Right half of the shell of a tall mast on a wrapping vehicle. A film carriage runs up its rear; drives and electrics sit inside.

Datum: x forward from the chassis' rear face, y left of centre, z from the floor.

- Outer faces at y −115 and x 288; it meets the left half at y 0. Foot plate's top at z 200, from x 20 forward, cap at z 2,522.
- Carriage sliders need a flat track facing rearward at x −26, y −85 to −109, from z 62 up.
- Door over x −16 to 288, z 735 to 1,685. Its hinges take M4 screws from the front at y −103, z 750, 764, 1,628 and 1,642.
- Cover over x −12 to 284, z 1,722 to 2,530, held by five M6 screws: four at z 1,735, x 7, 93, 179 and 265, and one at z 2,512, x 136. Both need large openings behind them.
- Drives pass through the front within 92 mm of centre, up to z 690.
- Lashing ring for transport, pulled with up to 1,500 N: two M6 screws from the front at y −73 and −95, z 1,744.
- Film pulls 100 N at up to z 2,010.
- 120 a year.

One sheet with two bends can be side, half the front and slider track, so track and side stay square over the full height. I laser-cut it from 3 mm S235 and fold it with 3 mm inside radii. It is 2,460 long.

Strength is easy: 100 N at 1.81 m above the foot is 181 N m on a shell 230 mm across and 314 deep. The lashing strap pulls harder: 1,500 N at 1.54 m is 2,320 N m. The side alone, 3 × 268 mm where it stands on the foot plate, takes that at 65 N/mm², against a yield of 235. The openings matter more. Behind the door I cut 264 × 910 mm and leave 20 mm to the front face and 30 to the track's face, so both corners stay whole. These strips alone are too weak for the strap: past the door its pull runs down the left half's side, which has no opening and is welded to this one. With the rings of both halves pulled, 3,000 N at 0.99 m above the opening's foot is 2,970 N m, and 3 × 314 mm takes that at 60 N/mm². The upper opening is 236 × 733. All openings have rounded corners.

The front is open up to z 690 for the drives. Below z 200 the sheet is cut away ahead of x 0, so that it stands on the foot plate while the track runs on down.

Sheet of 3 mm is thin for threads, so self-clinching nuts take the screws: seven M6 and four M4. The M4 holes end 3.3 mm from the front bend, where folding would pull them out of round, so I laser them at 4.5 mm and drill them to 5.4 after folding. Holes and track are masked for coating, and the track is greased.

CAD program (build123d, mm):

```python
"""Right mast wall."""

import math
from build123d import *

FRONT = (1, 0, 0)
REAR = (-1, 0, 0)
LEFT = (0, 1, 0)
RIGHT = (0, -1, 0)
UP = (0, 0, 1)
SIDES = ((-1, RIGHT), (1, LEFT))
CUT = Mode.SUBTRACT
COVER_T = 1.5
PANEL_T = 2
SHEET_T = 3
PLATE_T = 10
CLINCH = {4: (5.4, 7.9, 2), 5: (6.4, 8.7, 2), 6: (8.7, 11, 4)}  # self-clinching nuts: hole, body, height
DECK_Z = 190
MAST_REAR = -87
MAST_FRONT = 288
MAST_HALF = 115
HEIGHT = 2560
CAP_H = 38
MAST_LOW = 62
RAIL, CHANNEL = 30, 31
BODY_REAR, CHANNEL_Y, MAST_TOP, MAST_FOOT = MAST_REAR + RAIL + CHANNEL, MAST_HALF - RAIL, HEIGHT - CAP_H, DECK_Z + PLATE_T
PANEL_X, COVER_W, COVER_Z, COVER_PITCH = 136, 296, (1722, 2530), 86
SERVICE_TOP = 690
SERVICE_HALF = 92
LASHING_Y = 84
LASHING_L = 32
DOOR_Z = 735
DOOR_H = 950
DOOR_LAP = 20
DOOR_HALF = MAST_FRONT - PANEL_X
HINGE_Y = (36, 914)
HINGE_OUT = 8


def at(point, way=UP, spin=0):
    """A place whose z axis points that way."""
    return Plane(point, x_dir=LEFT if way[0] else FRONT, z_dir=way).location * Rot(0, 0, spin)


DOOR_HINGES = [Pos(MAST_FRONT + HINGE_OUT, -MAST_HALF - 3, DOOR_Z + y) for y in HINGE_Y]
LASHING_RINGS = [at((MAST_FRONT, s * LASHING_Y, COVER_Z[0]), FRONT) for s, _ in SIDES]
COVER_SCREWS = [at((PANEL_X + k * COVER_PITCH, -MAST_HALF - COVER_T, z), RIGHT) for k, z in (*((k - 1.5, COVER_Z[0] + 13) for k in range(4)), (0, COVER_Z[1] - 18))]
LASHING_HOLES = [Pos(s * 11, LASHING_L - 10, SHEET_T) for s, _ in SIDES]
LASHING_SCREWS = [ring * hole for ring in LASHING_RINGS for hole in LASHING_HOLES]
PIN_LEAF_HOLES = [at((-1, 15, -z), FRONT) for z in (7, 21)]
EYE_LEAF_HOLES = [at((-HINGE_OUT - PANEL_T, -2.5, z), REAR) for z in (7, 21)]
DOOR_HINGE_SCREWS = [hinge * hole for leaf in (PIN_LEAF_HOLES, EYE_LEAF_HOLES) for hinge in DOOR_HINGES for hole in leaf]


def outline(plane, *corners):
    """A closed sketch through corners (u, v), or (u, v, radius) where one is rounded."""
    with BuildSketch(plane) as sketch:
        with BuildLine():
            Polyline(*[corner[:2] for corner in corners], close=True)
        make_face()
        for u, v, radius in (corner for corner in corners if len(corner) > 2):
            fillet(sketch.vertices().sort_by_distance((u, v))[0], radius)
    return sketch.sketch


def folded(plane, t, *corners, grow=0):
    """The section of a sheet, t thick, that lies to the left of the line through corners. A third number is a bend's inside radius, else t."""
    points = [Vector(*corner[:2]) for corner in corners]
    ways = [(b - a).normalized() for a, b in zip(points, points[1:])]
    lefts = [Vector(-way.Y, way.X) for way in ways]
    with BuildSketch(plane) as sketch:
        with BuildLine():
            for depth in (-grow, t + grow):
                last = points[0] + lefts[0] * depth
                for corner, point, a, b, left, next_left in zip(corners[1:], points[1:], ways, ways[1:], lefts, lefts[1:]):
                    radius = (corner[2] if len(corner) > 2 else t) + (t if a.cross(b).Z > 0 else 0)
                    setback = radius * math.tan(math.radians(a.get_angle(b)) / 2)
                    start, end = point - a * setback + left * depth, point + b * setback + next_left * depth
                    Line(last, start)
                    TangentArc(start, end, tangent=a)
                    last = end
                Line(last, points[-1] + lefts[-1] * depth)
            for point, left in ((points[0], lefts[0]), (points[-1], lefts[-1])):
                Line(point - left * grow, point + left * (t + grow))
        make_face()
    return sketch.sketch


def block(xs, ys, zs, mode=Mode.ADD):
    with Locations((min(xs), min(ys), min(zs))):
        Box(*(abs(b - a) for a, b in (xs, ys, zs)), align=Align.MIN, mode=mode)


def holes(d, places, depth=30):
    """A hole from each place, the way that a screw goes in."""
    with Locations(*places):
        Cylinder(d / 2, depth, align=(Align.CENTER, Align.CENTER, Align.MAX), mode=CUT)


def window(plane, us, vs, radius, depth):
    extrude(outline(plane, *[(us[i], vs[j], radius) for i, j in ((0, 0), (1, 0), (1, 1), (0, 1))]), depth, both=True, mode=CUT)


def mast_wall():
    """The right half of the mast's shell; its rear flange is the front face of the slider's channel."""
    with BuildPart() as wall:
        extrude(folded(Plane.XY.offset(MAST_LOW), SHEET_T, (BODY_REAR, -CHANNEL_Y), (BODY_REAR, -MAST_HALF), (MAST_FRONT, -MAST_HALF), (MAST_FRONT, 0)), MAST_TOP - MAST_LOW, dir=UP)
        block((0, MAST_FRONT), (-MAST_HALF, 0), (MAST_LOW, MAST_FOOT), CUT)
        window(Plane.YZ.offset(MAST_FRONT), (-SERVICE_HALF, SERVICE_HALF), (MAST_LOW, SERVICE_TOP), 15, SHEET_T)
        holes(CLINCH[6][0], LASHING_SCREWS, 2 * SHEET_T)
    return wall.part


with BuildPart() as wall:
    add(mast_wall())
    face = Plane.XZ.offset(MAST_HALF)
    window(face, (PANEL_X - DOOR_HALF + DOOR_LAP, MAST_FRONT - DOOR_LAP), (DOOR_Z + DOOR_LAP, DOOR_Z + DOOR_H - DOOR_LAP), 8, SHEET_T)
    window(face, (PANEL_X - COVER_W / 2 + 30, PANEL_X + COVER_W / 2 - 30), (COVER_Z[0] + 35, COVER_Z[1] - 40), 15, SHEET_T)
    holes(CLINCH[6][0], COVER_SCREWS)
    holes(CLINCH[4][0], DOOR_HINGE_SCREWS[:4], HINGE_OUT + SHEET_T)

result = wall.part
```
